This part is the threaded guide for a hand-cranked M30 x 3.5 jack screw at the end of a robot's support leg. It is welded to a 58 mm square steel plate that closes the leg's 60 mm box beam; the plate can be set at any distance from the screw. The screw leans 5° from upright, across the beam. On the ground its swivel foot is 568 mm below the part's middle and carries 4.7 kN straight up. The screw is turned by hand, outdoors, with dirt on the thread, and must not wobble. Make 12 a year.

Lifting 4.7 kN is easy for an M30 thread; the lean decides the length. It turns 4.7 kN into 410 N across the screw, which at 568 mm makes 233 N m for the thread to hold. Over a common nut's 25 mm that means about 14 kN at each end. Over 70 mm it falls to 5 kN, and the screw is guided straighter, so I make it 70 mm long.

It is a plain round bush, turned from S355 bar and threaded right through. S355 welds directly to the plate. The 55 mm outside leaves a 12.5 mm wall, thick enough that the weld is well away from the thread. At 70 mm it also stands about 6 mm above and below the plate. All edges have a 1.5 mm chamfer, which helps the screw to start.

The part in FreeCAD (millimetres):

```python
"""Jack nut."""

import FreeCAD as App
import Part
from FreeCAD import Vector

JACK_M = 30
JACK_NUT_D = 55
JACK_NUT_L = 70


def boss(d, z0, z1):
    return Part.makeCylinder(d / 2, abs(z1 - z0), Vector(0, 0, min(z0, z1)))


d = JACK_NUT_D
bore_d = JACK_M
z0 = -JACK_NUT_L / 2
z1 = JACK_NUT_L / 2
edge = 1.5

ring = boss(d, z0, z1).cut(boss(bore_d, z0, z1))
if edge:
    ring = ring.makeChamfer(edge, [e for e in ring.Edges if isinstance(e.Curve, Part.Circle)])

result = ring
Part.show(result)
```
